- Takes the drive from a tiny DC motor into a gear train. Heights count from the top of the motor's bearing boss.
- Shaft: 1.0 mm, 0.85 over its flat; the flat runs from 0.05 to the shaft's end at 1.9.
- Mating wheel: 48 teeth, module 0.2, 25° pressure angle, profile shift -0.5, 9.9 mm over the tips, 5.7 mm away, from 0.6 to 1.4. It must turn 5.33 times slower than the motor.
- Another wheel passes overhead at 3.1.
- Motor: 1 mN m at stall, 30,000 rpm free. The pinion must neither slip nor climb off.
- Greased, -30 to +60 °C.
- 500,000 a year.

A ratio of 5.33 to a 48-tooth wheel means 9 teeth. At module 0.2 that is a part 2.34 mm over the tips, so it is injection moulded, in PA6, which fills such fine teeth. The tooth force is only 1 / 0.9 = 1.1 N.

So few teeth would be weak at the root. A profile shift of +0.5, matching the wheel's -0.5, thickens them and keeps the 5.7 mm centres.

The bore is 0.02 mm under the shaft and has its flat, so the drive doesn't depend on the press. A harder press would strain the thin rim.

A collar, 2.6 mm across and 0.4 high, sits under the teeth. The wheel's edge overlaps it by 0.55 mm, 0.15 above, so the pinion can't climb off. The teeth are 1.4 mm long against a wheel of 0.8, and overrun it at both ends.

CAD program (OpenSCAD, mm):

```openscad
// Motor pinion. Z = 0 is the collar's underside, 0.05 above the top of the motor's bearing boss.

$fn = 96;

FINE_EDGE = 0.15;
LIGHT_PRESS = 0.02;
MODULE = 0.2;
TEETH = 9;
SHIFT = 0.5;
TIP_D = 2.34;
FOOT_D = 1.56;
PRESSURE_ANGLE = 25;
BACKLASH = 0.03;
ROOT_LEAN = 1.45;  // degrees between a flank's foot and the radial direction
PINION_COLLAR = [2.6, 0.4];  // diameter, height
PINION_FACE = 1.4;
MOTOR_SHAFT = 1.0;
MOTOR_SHAFT_FLAT = 0.85;

height = PINION_COLLAR[1] + PINION_FACE;
bore_d = MOTOR_SHAFT - LIGHT_PRESS;
bore_flat = MOTOR_SHAFT_FLAT - LIGHT_PRESS - bore_d / 2;  // from the axis
eps = 0.01;

function polar(radius, angle) = radius * [cos(angle), sin(angle)];

function involute(angle) = tan(angle) - angle * PI / 180;

// Half a tooth's thickness at a radius, in degrees.
function half_tooth(radius) =
    let (base = MODULE * TEETH / 2 * cos(PRESSURE_ANGLE),
         roll = acos(min(base / radius, 1)))
    ((PI / 2 + 2 * SHIFT * tan(PRESSURE_ANGLE) - BACKLASH / 2 / MODULE) / TEETH
        + involute(PRESSURE_ANGLE) - involute(roll)) * 180 / PI;

// Involute teeth with fully rounded roots; one tooth points along +X.
module teeth_outline() {
    tip = TIP_D / 2;
    foot = FOOT_D / 2;
    pitch = 360 / TEETH;
    steps = 21;
    radii = [for (k = [0:steps]) foot + (tip - foot) * pow(k / steps, 1.5)];

    // The root's arc, centred between two teeth
    gap = pitch / 2 - half_tooth(foot);
    sweep = 90 - gap + ROOT_LEAN;
    root_r = foot * sin(gap) / sin(sweep);
    root_centre = foot * cos(gap) + root_r * cos(sweep);
    root_steps = 24;

    polygon([
        for (k = [0:TEETH - 1])
            let (middle = k * pitch, root = middle + pitch / 2)
            each concat(
                [for (r = radii) polar(r, middle - half_tooth(r))],
                [polar(tip, middle)],
                [for (i = [steps:-1:0]) polar(radii[i], middle + half_tooth(radii[i]))],
                [for (i = [1:root_steps - 1])
                    polar(root_centre, root)
                        + polar(root_r, root + 180 + sweep * (1 - 2 * i / root_steps))]
            )
    ]);
}

// The section of a shaft with one flat, which faces +X.
module flatted_outline() {
    difference() {
        circle(d = bore_d);
        translate([bore_flat, -bore_d])
            square(2 * bore_d);
    }
}

// Widens the bore's mouth at z = 0, along both its round and its flat.
module bore_chamfer() {
    intersection() {
        translate([0, 0, -eps])
            cylinder(r1 = bore_d / 2 + FINE_EDGE + eps, r2 = bore_d / 2 - eps,
                     h = FINE_EDGE + 2 * eps);
        rotate([90, 0, 0])
            linear_extrude(2 * MOTOR_SHAFT, center = true)
                polygon([
                    [-MOTOR_SHAFT, -eps],
                    [bore_flat + FINE_EDGE + eps, -eps],
                    [bore_flat - eps, FINE_EDGE + eps],
                    [-MOTOR_SHAFT, FINE_EDGE + eps]
                ]);
    }
}

difference() {
    union() {
        cylinder(d = PINION_COLLAR[0], h = PINION_COLLAR[1]);
        linear_extrude(height)
            teeth_outline();
    }
    translate([0, 0, -eps])
        linear_extrude(height + 2 * eps)
            flatted_outline();
    bore_chamfer();
}
```
